A hand grip tilts and turns on a small gimbal. This is the knuckle at its centre, where the two axes cross.

Datum is the crossing. The tilt axle is an 8 mm pin that runs in a yoke. Its bushes have flanges 15 across, 32.2 apart, and the yoke's floor is 15 below the axle. A steel stem, 13.96 across, stands upright through the knuckle and ends 11 below; the axle passes through it. The grip turns on this stem, its foot 16 above the axle; a bush in the foot has a flange, 18 across and 1 thick, under it.

Tilt must stop at ±80°: a 4 mm pin in the yoke, 10 below the axle, reaches to 12 behind the crossing. A second 4 mm pin, 12 ahead of the stem's axis and 12 long, must reach 4 into a slot in the grip. The axle has to be locked in the knuckle.

A sideways 100 N acts 55 above the axle. Four a year.

A short cylinder along the tilt axle suits this: turned 6061 bar, 28 across and 32 long. It leaves 1 above the yoke's floor, 1 under the flange at the grip's foot and 0.1 beside each of the yoke's bushes. The 8.03 axle bore and the 14 cross hole for the stem are reamed, so that the axes cross truly.

An arc slot in the rear end, 4.4 wide on a radius of 10, lets the yoke's pin pass ±80°. It is 5 deep for the 4 that the pin reaches in. Its inner edge, at 7.8, stays outside the flange of the yoke's rear bush, at 7.5. At the stop 100 N × 55 / 10 = 550 N presses on 4 × 4 mm, or 34 MPa.

The second pin sits in a blind hole 6 deep, reamed 0.02 under size. An M4 set screw, 11.5 behind the stem's axis and on the side away from the slot, locks the axle.

CAD program (build123d, mm):

```python
"""Gimbal ring. The knuckle, from where the axes cross: z forward along the tilt axle, x up along the stem."""

import math
from collections import namedtuple
from build123d import *

CORE = {3: 2.5, 4: 3.3, 5: 4.2, 6: 5, 8: 6.8, 12: 10.2}
PRESS = 0.02  # taken off the hole of a driven pin
DOWEL = 5
LEAD = 0.5  # lead-in chamfer
TWIST_RANGE = 80
Bush = namedtuple("Bush", "bore outside long flange")  # ISO 3547
AXLE_BUSH = Bush(8, 10, 5.5, 15)
KNUCKLE_D = 28
KNUCKLE_L = 32
KNUCKLE_SET_X = -11.5
AXLE_D = AXLE_BUSH.bore
KNUCKLE_PIN, KNUCKLE_PIN_L, KNUCKLE_SLOT, KNUCKLE_SLOT_DEEP, TWIST_STOP_R, FLEX_STOP_R = 4, 12, 4.4, 5, 10, 12  # a pin in an arc slot ends each axis
STEM_D = 14
UP = (0, 0, 1)
Drilling = namedtuple("Drilling", "at along d depth point tap thread sink ream", defaults=(False, 0, 0, 0, False))


def tapped_through(points, along, m, depth):
    return [Drilling(p, along, CORE[m], depth, False, m, depth) for p in points]


def reamed(points, along, depth, blind=False, under=0, d=DOWEL):
    """For a dowel; under: reamed so much smaller, where the fit alone keeps it in."""
    return [Drilling(p, along, d - under, depth, blind and "cone", ream=True) for p in points]


def half_section(points):
    with BuildSketch(Plane.XZ) as section:
        Polygon(*points, align=None)
    return section.sketch


def drills(holes):
    """The metal that a list of holes takes away."""
    tools = []
    for h in holes:
        r = h.d / 2
        wall = [(h.sink / 2, 0), (r, h.sink / 2 - r)] if h.sink else [(h.tap / 2, 0), (h.tap / 2, h.thread)] if h.tap else [(r, 0)]
        if h.tap and h.thread < h.depth:
            wall += [(r, h.thread)]
        if not h.tap or h.thread < h.depth:
            wall += [(r, h.depth)]
        tip = h.depth + (r / math.tan(math.radians(59)) if h.point == "cone" else 0)
        with BuildPart() as tool:
            revolve(half_section([(0, 0), *wall, (0, tip)]), axis=Axis.Z)
        tools.append(Plane(h.at, z_dir=h.along).location * tool.part)
    return tools


def chamfered(points, *corners, by=LEAD):
    """A turned outline with a lead-in at each of the listed corners."""
    out = []
    for k, p in enumerate(points):
        for q in (points[k - 1], points[(k + 1) % len(points)]) if k in corners else (p,):
            step = by / math.dist(p, q) if k in corners else 0
            out.append((p[0] + (q[0] - p[0]) * step, p[1] + (q[1] - p[1]) * step))
    return out


def arc_slot(radius, middle, swing, wide):
    with BuildSketch() as slot:
        SlotArc(CenterArc((0, 0), radius, middle - swing, 2 * swing, mode=Mode.PRIVATE), wide)
    return slot.sketch


KNUCKLE_BORE = AXLE_D + 0.03
KNUCKLE_OUTLINE = chamfered([(KNUCKLE_BORE / 2, -KNUCKLE_L / 2), (KNUCKLE_D / 2, -KNUCKLE_L / 2), (KNUCKLE_D / 2, KNUCKLE_L / 2), (KNUCKLE_BORE / 2, KNUCKLE_L / 2)], 1, 2)
KNUCKLE_HOLES = (reamed([(KNUCKLE_D / 2, 0, 0)], (-1, 0, 0), KNUCKLE_D, d=STEM_D) + tapped_through([(KNUCKLE_D / 2, 0, KNUCKLE_SET_X)], (-1, 0, 0), 4, (KNUCKLE_D - AXLE_D) / 2 + 1)
                 + reamed([(KNUCKLE_D / 2, 0, FLEX_STOP_R)], (-1, 0, 0), KNUCKLE_PIN_L / 2, blind=True, under=PRESS, d=KNUCKLE_PIN))


def twist_slot():
    return arc_slot(TWIST_STOP_R, 180, TWIST_RANGE, KNUCKLE_SLOT)


with BuildPart() as knuckle:
    revolve(half_section(KNUCKLE_OUTLINE), axis=Axis.Z)
    extrude(Plane.XY.offset(-KNUCKLE_L / 2) * twist_slot(), amount=KNUCKLE_SLOT_DEEP, dir=UP, mode=Mode.SUBTRACT)
    add(drills(KNUCKLE_HOLES), mode=Mode.SUBTRACT)

result = knuckle.part
```
